Where a motor's coils leave the stator, a bundle of one phase rises past the end turn of another, and the two must be insulated from each other on a 320 V DC supply. Measured from the motor's axis, the rising bundle's outer face lies at 47 mm radius and spans 16°, and the end turn beside it runs from 48 to 59 mm radius and is 9 mm high; above it is a gap of 0.5 mm to the next layer, which a 0.25 mm flat insulating sheet shares. The place is varnished afterwards and reaches about 145 °C, each motor has 18 such crossings, and 2,000 motors are built a year.

Copper meets copper on two sides here, beside the end turn and over its inner edge, so the piece is an angle. I cut it from 0.25 mm aramid paper on a steel-rule die and crease it round a 0.5 mm inside radius.

One leg hangs 12 mm down between the bundles, 3 mm past the 9 mm end turn. The other reaches out to 57 mm radius, over most of the end turn, and laps under the flat sheet. Together they just fill the 0.5 mm gap.

The rising bundle is 2 × 47 × sin 8° = 13.1 mm wide, and 14.5 mm of paper covers it with 0.7 mm to spare each side. The paper stays flat against a round face, yet its outer corners reach only 47.8 mm radius, inside the end turn's 48.

PET film is the cheap choice, but it is good for only about 130 °C; at 145 °C its life would be short. That is 15 °C too hot for the only sheet between two phases, and once it cracks they can short. Aramid paper costs more, but it is good for about 200 °C, which leaves 55 °C in hand.

The part in FreeCAD (millimetres):

```python
"""Crossing barrier. One leg hangs against the riser, at x = 0; the other lies on the end turn, at z = 0."""

import math

import FreeCAD as App
import Part
from FreeCAD import Vector

FILM = 0.25  # thickness of the aramid paper
TIER = 9
CROSSING_WIDTH, CROSSING_DROP, CROSSING_REACH, CROSSING_FOLD = 14.5, TIER + 3, 10, 0.5  # an angle between a riser and the end turn that passes it


centre = Vector(FILM + CROSSING_FOLD, -CROSSING_WIDTH / 2, -CROSSING_FOLD)


def bend(radius):
    start = centre + Vector(-radius, 0, 0)
    middle = centre + Vector(-radius * math.sqrt(0.5), 0, radius * math.sqrt(0.5))
    end = centre + Vector(0, 0, radius)
    return start, end, Part.Arc(start, middle, end).toShape()


inside_start, inside_end, inside = bend(CROSSING_FOLD)
outside_start, outside_end, outside = bend(CROSSING_FOLD + FILM)

hanging_end = Part.makePolygon([
    outside_start,
    Vector(0, centre.y, -CROSSING_DROP),
    Vector(FILM, centre.y, -CROSSING_DROP),
    inside_start,
])
lying_end = Part.makePolygon([
    inside_end,
    Vector(CROSSING_REACH, centre.y, 0),
    Vector(CROSSING_REACH, centre.y, FILM),
    outside_end,
])

profile = Part.Face(Part.Wire(hanging_end.Edges + [inside] + lying_end.Edges + [outside]))
barrier = profile.extrude(Vector(0, CROSSING_WIDTH, 0))

result = barrier
Part.show(result)
```
